Close the open underside of an electronics box that hangs beneath a field robot's roof: the box measures 400 x 290 mm outside, with 2 mm walls whose edges point down, and sealant fills its corners flush with these edges, 12 mm along each wall. Four posts inside, at (±178, ±123) mm from the middle, end 4 mm below those edges and take M5 screws with sealing washers from beneath; a foam gasket 6 mm thick lies along the edges and is squeezed to 4 mm. A fitter holds the cover overhead with one hand and has to find its place without looking, while mud and spray come from below and rain runs down the walls. Twelve a year are needed.

The gasket does the sealing, so the cover must press it evenly and shield it from spray. I fold a shallow tray from 2 mm aluminium sheet. Its floor rests on the four posts, which fix the gasket at 4 mm however hard the screws are tightened.

The skirt is 30 mm high and stands outside the box's walls with 0.5 mm of play, so the tray is 405 x 295 mm outside. After floor and gasket, 24 mm of it overlaps the walls. Rain that runs into this gap must get out again, so the small openings that the folding leaves at the four corners stay unsealed. They lie at the lowest point, and reach 3.5 mm in under the gasket's outer corners. Inboard of them the sealant in the box's corners presses the foam onto the floor, and closes the ring.

Two leaves in front, 48 mm wide, stand 12 mm higher than the skirt. They touch the box first and guide the lid into place. The screws pass through 5.5 mm holes. These lie inside the gasket's ring, so the sealing washers under the heads must close them. The edges are brushed, since hands hold them, and then powder coated.

CAD program (CadQuery, mm):

```python
"""Box lid, drawn upside down: the outside of its floor is z = 0, and skirt and leaves point to -z, which is up on the robot. The front is at -y."""

import cadquery as cq

CLEAR = {3: 3.4, 4: 4.5, 5: 5.5, 6: 6.6, 8: 9, 10: 11}
LIGHT_SHEET = 2
BEND_RADIUS = {LIGHT_SHEET: 2}  # inside
EDGE_BREAK = 0.3  # brushed onto the sheet's cut edges
BOX = (400, 290, 120)
LID_SKIRT = 30
LID_PLAY = 0.5
LID_TONGUE, LID_TONGUE_X = (48, 12), 100  # two leaves bridge the seam in front; they guide the lid and have no pins
SEAM = 0.4
LID_POSTS = (178, 123)


def bent_strip(plane, width, depth, half_length):
    """A sheet bent down at both sides, with the outside of its middle at z = 0."""
    t = LIGHT_SHEET
    x, r = width / 2, BEND_RADIUS[t] + t
    return (
        cq.Workplane(plane)
        .moveTo(x, -depth)
        .lineTo(x, -r)
        .tangentArcPoint((x - r, 0), relative=False)
        .lineTo(r - x, 0)
        .tangentArcPoint((-x, -r), relative=False)
        .lineTo(-x, -depth)
        .lineTo(t - x, -depth)
        .lineTo(t - x, -r)
        .tangentArcPoint((r - x, -t), relative=False)
        .lineTo(x - r, -t)
        .tangentArcPoint((x - t, -r), relative=False)
        .lineTo(x - t, -depth)
        .close()
        .extrude(half_length, both=True)
    )


def tray(width, length, depth):
    """A folded tray that hangs from z = 0."""
    t = LIGHT_SHEET
    x, y = width / 2, length / 2
    walls = cq.Workplane("XY", origin=(0, 0, -depth))
    upright = (True, True, False)
    return (
        bent_strip("YZ", length, depth, x - 3 * t)
        .union(bent_strip("XZ", width, depth, y - 3 * t))
        .union(walls.pushPoints([(0, t / 2 - y), (0, y - t / 2)]).box(width, t, depth - 3 * t, centered=upright))
        .union(
            walls.pushPoints([(t / 2 - x, 0), (x - t / 2, 0)])
            .box(t, length - 2 * (t + SEAM), depth - 3 * t, centered=upright)
        )
    )


LID_SIZE = [size + 2 * (LIGHT_SHEET + LID_PLAY) for size in BOX[:2]]

tongues = (
    cq.Workplane("XY", origin=(0, 0, -LID_SKIRT - LID_TONGUE[1]))
    .pushPoints([(side * LID_TONGUE_X, (LIGHT_SHEET - LID_SIZE[1]) / 2) for side in (-1, 1)])
    .box(LID_TONGUE[0], LIGHT_SHEET, LID_TONGUE[1], centered=(True, True, False))
)
lid = tray(*LID_SIZE, LID_SKIRT).union(tongues)

# the ends of the bends, with the straight edges that run on from them, and the outlines of the walls
lid = (
    lid.edges()
    .filter(
        lambda e: e.geomType() == "CIRCLE"
        or (e.Center().z < -3 * LIGHT_SHEET + 0.01 and abs(e.Length() - LIGHT_SHEET) > 0.01)
    )
    .chamfer(EDGE_BREAK)
)

posts = (
    cq.Workplane("XY")
    .rarray(2 * LID_POSTS[0], 2 * LID_POSTS[1], 2, 2)
    .circle(CLEAR[5] / 2)
    .extrude(-LIGHT_SHEET)
)
result = lid.cut(posts)
```
